Wires pass from a heater's roof up into a control box that stands on legs 68 mm above it. They need a closed, smooth way across that gap: six leads of 5 mm, eighteen wires of 2.4 mm and two of 2 mm, all with glass braid that frays on sharp edges. The roof is 1 mm sheet and the box's floor 2 mm sheet; each has a 32.4 mm hole, one above the other. The box is lowered on to its legs after the sleeve is in place, and there is no room for tools round it. The roof may reach 75 °C. The need is 400 a year.

With no room for tools, the sleeve is held by its shape. Its body is 36 mm across and 68 mm long, the same as the gap, and a 32 mm spigot at each end enters a hole with 0.2 mm of play all round. Once the box is on its legs the sleeve cannot move.

The wires fill about 205 mm². A 26 mm bore has 531 mm², so they take under 40% and can still be pulled through. The spigots are 4 mm long, so they stand out past both sheets and the wires never touch a cut edge of the sheet. Each mouth has a 1 mm chamfer for the braid.

Aluminium tube, 36 mm with a 5 mm wall, is already close to the shape. It is sawn to 76 mm, and only the spigots and mouths are turned. It does not soften at 75 °C as a cheap plastic might, and needs no coating. Both ends are alike, so it cannot go in the wrong way up.

CAD program (build123d, mm):

```python
"""Wire sleeve. Trapped between the heater's roof and the box, with a spigot in each; its mouths are eased for the wires."""

from build123d import *

LEG_H = 68
SLEEVE_D = 36
SLEEVE_SPIGOT = 32
SLEEVE_BORE = 26
SLEEVE_NOSE = 4


def outline(points):
    """A closed figure; a third number rounds that corner."""
    with BuildSketch() as figure:
        with BuildLine():
            Polyline(*(p[:2] for p in points), close=True)
        make_face()
        for p in points:
            if len(p) > 2:
                fillet(figure.vertices().sort_by_distance((*p[:2], 0))[0], p[2])
    return figure.sketch


def turned(points, mode=Mode.ADD):
    """Revolves a profile of (radius, z) about the z axis."""
    revolve(Plane.XZ * outline(points), Axis.Z, mode=mode)


r, spigot, bore = SLEEVE_D / 2, SLEEVE_SPIGOT / 2, SLEEVE_BORE / 2
end = [(bore, 1 - SLEEVE_NOSE), (bore + 1, -SLEEVE_NOSE), (spigot - 0.5, -SLEEVE_NOSE), (spigot, 0.5 - SLEEVE_NOSE), (spigot, 0), (r, 0)]
with BuildPart() as part:
    turned([*end, *((x, LEG_H - z) for x, z in end[::-1])])

result = part.part
```
